A take-out robot stands on the fixed platen of a moulding press, and this part is its lowest piece: it passes the robot's whole load into the platen. From the middle of the footprint, the platen has six M12 threads at x = -40, 0 and 40 mm and y = ±95 mm. Above, three upright steel ribs of 12 mm join it at y = -68, 0 and 68 mm, each touching it from x = -45 to 45 mm, and two 12 mm cross webs stand between them at x = 29 mm. If the carriage hits its end stop at the far end of the beam, the overturning moment along y reaches about 2.6 kN m. The surroundings are warm and oily, and 300 are needed a year.

The moment decides this part. It tips the foot about one short edge, and the three screws at the other end pull against it. I make the plate 225 mm long, which puts that edge 207 mm from those screws: 2.6 kN m / 0.207 m = 12.5 kN, or 4.2 kN for each M12, which is light work for that size.

Between screws and outer rib the plate bends. The lever is 95 - 74 = 21 mm. Over the 90 mm that the rib covers, 15 mm of plate sees about 78 MPa, a third of S235's yield. The other end bends harder: the edge that the foot tips about takes the same 12.5 kN, 112.5 - 74 = 38.5 mm out from its rib. That makes about 143 MPa, 61% of yield, so 15 mm holds, but this end sets the thickness. Mild steel also welds to the ribs without fuss.

The width of 115 mm leaves 17.5 mm from the outer screw centres to the edge. The blank is laser-cut with 8 mm corners. The six 13.5 mm holes are drilled after welding, so that weld shrinkage doesn't move them, and then the weldment is powder coated.

The part in CadQuery (millimetres):

```python
"""Riser foot."""

import cadquery as cq

CLEAR = {3: 3.4, 4: 4.5, 5: 5.5, 6: 6.6, 8: 9, 10: 11, 12: 13.5}
PLATE = 15
FOOT_W = 115
FOOT_L = 225
FOOT_HOLES = [(x, 95 * s) for x in (-40, 0, 40) for s in (-1, 1)]  # M12 into the fixed platen

result = (
    cq.Workplane("XY")
    .rect(FOOT_W, FOOT_L)
    .extrude(PLATE)
    .edges("|Z")
    .fillet(8)
    .faces(">Z")
    .workplane(origin=(0, 0, PLATE))
    .pushPoints(FOOT_HOLES)
    .hole(CLEAR[12])
)
```
